As a saw's head is lowered, this part pulls the blade guard open. Datum: its fixed screw; x forward, z up, head raised.

- The head hinges at (54, −25) and turns down by 53.8°.
- The guard's pivot is at (221.7, 181.5) and moves with the head. The guard's stud is at (230.4, 204), 24 mm from that pivot.
- Fixed screw and stud both have an 8 mm shoulder, 3.2 mm between seat and head.
- The hinge's boss, 23 mm in radius, lies in the same plane and must be cleared all the way.
- A hand or the work must be able to open the guard further at any time.
- Pull about 20 N, plus knocks from boards.
- Visible, in wood dust. 20,000 a year.

It pulls lightly in one plane, so a stamping will do: DC01 sheet, 2.66 mm thick, powder coated. With 0.06 to 0.1 mm of powder on each face, that leaves about 0.4 mm on the 3.2 mm shoulders to swing freely.

With the head down, a straight bar from the fixed screw to the stud would run into the hinge boss. The link is therefore cranked: it rises steeply from the fixed screw and passes over the boss.

The stud runs in a slot 8.5 mm wide and 70 mm long between end centres. The far end of the slot pulls the guard open. The stud's circle is only 48 mm across, so the slot leaves room for opening the guard by hand. The metal round the slot is 4.75 mm wide, nearly twice the thickness.

The slot and the fixed screw's hole are both punched 8.5 mm wide to make room for the coat. At 8.2 mm the powder would narrow them to between 8.0 and 8.08 mm, on 8 mm shoulders, and the link could bind and hold the guard open. At 8.5 mm at least 0.3 mm of play is left once coated.

A cranked strip bends and rattles more easily than a straight one, so a panel 1.2 mm high is embossed along its middle. It stiffens the link without a thicker sheet.

The part in CadQuery (millimetres):

```python
"""Link. x forward, y up, z through the sheet.

The fixed screw is at ANCHOR, not at the origin. GUARD_STUD is measured from the hinge
with the head level, which is LIFT degrees below its raised place.
"""

from math import cos, hypot, radians, sin, tan
import cadquery as cq

LIFT = 52
HINGE_X = -95
HINGE_Z = 243
ANCHOR = (-149, 268)
LINK_T = 2.66
GUARD_STUD = (289, 2)


def polar(r, angle, about=(0, 0)):
    return about[0] + r * cos(radians(angle)), about[1] + r * sin(radians(angle))


def outline(points):
    """A polygon; a third number rounds that corner."""
    wire = cq.Wire.makePolygon([cq.Vector(p[0], p[1], 0) for p in points], close=True)
    face = cq.Face.makeFromWires(wire)
    for x, y, r in (p for p in points if len(p) > 2):
        corner = min(face.Vertices(), key=lambda v: hypot(v.X - x, v.Y - y))
        face = face.fillet2D(r, [corner])
    return face.outerWire()


def prism(wire, height, draft=0):
    return cq.Workplane("XY").add(wire).toPending().extrude(height, taper=draft)


HINGE = (HINGE_X, HINGE_Z)
SHOULDER_D = 8
LINK_STUD = polar(GUARD_STUD[1], LIFT + 90, polar(GUARD_STUD[0], LIFT, HINGE))
SLOT_ANGLE, SLOT_L, SLOT_W = 35.3, 70, SHOULDER_D + 0.5  # width as punched, also of the fixed screw's hole; the powder takes up to 0.2
SLOT_END = polar(-SLOT_L, SLOT_ANGLE, LINK_STUD)
LINK = [(-163.5, 261, 10), (-142.5, 254, 10), (-114, 318, 12), (-3, 398, 40), (*polar(9, SLOT_ANGLE - 90, SLOT_END), 40),
        *[(*polar(9 * 2 ** 0.5, SLOT_ANGLE + a, LINK_STUD), 8.5) for a in (-45, 45)], (-1, 428, 60), (-135, 339, 12)]
LINK_PANEL, PANEL_H = [(-139, 301, 4), (-129, 298, 4), (-119, 322, 16), (-11, 400, 4), (-19, 409, 4), (-130, 333, 6)], 1.2
PANEL_GROW = LINK_T * tan(radians(35 / 2))


def link_panel(grow):
    wire = outline(LINK_PANEL)
    if grow:
        wire = wire.offset2D(grow, "intersection")[0]
    return prism(wire, PANEL_H, 55)


def make_link():
    plate = (
        prism(outline(LINK), LINK_T)
        .cut(cq.Workplane("XY").pushPoints([ANCHOR]).circle(SLOT_W / 2).extrude(LINK_T))
        .cut(
            cq.Workplane("XY")
            .pushPoints([polar(-SLOT_L / 2, SLOT_ANGLE, LINK_STUD)])
            .slot2D(SLOT_L + SLOT_W, SLOT_W, SLOT_ANGLE)
            .extrude(LINK_T)
        )
    )
    return plate.union(link_panel(PANEL_GROW).translate((0, 0, LINK_T))).cut(link_panel(0))


result = make_link()
```
